A back pad supports a patient in a gait trainer. It sits on a 20 mm ground steel rod that slides fore and aft, and this part guides the rod and lets it be clamped.

All distances run forward from the axis of the upright mast.
- A sliding block on the mast has a bore of 27.98 mm, open at 40 mm, with a floor at 24 mm. Your part is held there.
- The rod's rear end travels from 25 to 115 mm.
- A hand lever with an M6 stud, 14 mm long, clamps the rod from the side at 138 mm. It bears in a groove 3 mm deep.
- The pad is at most 260 mm forward at its back and 286 mm at its face. The patient leans on it with 300 N toward the mast, and pushes it sideways or up with 100 N.

Keep it light, since it rides on a balanced frame. 60 a year.

Everything here is round about one axis, so I turn it from 6061-T6 bar, which is light enough for a balanced frame.

The length follows from the rod. Drawn right out, its end is at 115 mm, and I want 35 mm of it still guided. So the tube runs from the bore's floor at 24 mm to 150 mm. Pushed in, the rod is to stop 1 mm short of the floor.

The outside is 28.04 mm, a press fit of 0.06 mm over 16 mm. The lean of 300 N goes straight into the floor, not through the fit. The bore is 20.03 mm. A push of 100 N on the pad's face bends the tube at the block, where its bore is opened to 20.2 mm, with 24.6 N m / 1,570 mm³ = 15.7 MPa.

But the press fit closes the bore inside the block by about 0.035 mm, and the rod has only 0.03 mm of play. With 20.03 mm right through, the rod jams there and misses the last 15 mm of its way in. So I open the rear 18 mm of the bore to 20.2 mm, which leaves about 0.16 mm of play once the tube is pressed in; the rod is still guided from 42 mm on.

The wall is only 4 mm, too thin for the lever's M6. The last 24 mm are therefore 36 mm across, which gives 8 mm of thread at 138 mm.

CAD program (CadQuery, mm):

```python
"""Pad tube. Drawn along z, which points forward from the mast's axis."""

import cadquery as cq

PROUD = 0.04  # a turned piece that is pressed in is left this much over its nominal size
PAD_ROD = 20


def rod(z, diameter, length):
    return cq.Workplane("XY", origin=(0, 0, z)).circle(diameter / 2).extrude(length)


def sleeve(outside, z0, z1, lead):
    """A plain round, with a lead-in on both outer edges."""
    return rod(z0, outside, z1 - z0).edges("%CIRCLE").chamfer(lead)


PAD_TUBE = (24, 150)

tube = (
    sleeve(28 + PROUD, *PAD_TUBE, 0.6)
    .union(sleeve(36, PAD_TUBE[1] - 24, PAD_TUBE[1], 0.6))
    .cut(rod(PAD_TUBE[0], PAD_ROD + 0.03, PAD_TUBE[1] - PAD_TUBE[0]))
    .cut(rod(PAD_TUBE[0], PAD_ROD + 0.2, 18))  # the press fit closes the bore here, and the rod must still pass
    .cut(cq.Workplane("XZ", origin=(0, -18, PAD_TUBE[1] - 12)).circle(6 / 2).extrude(-11))
)

result = tube
```
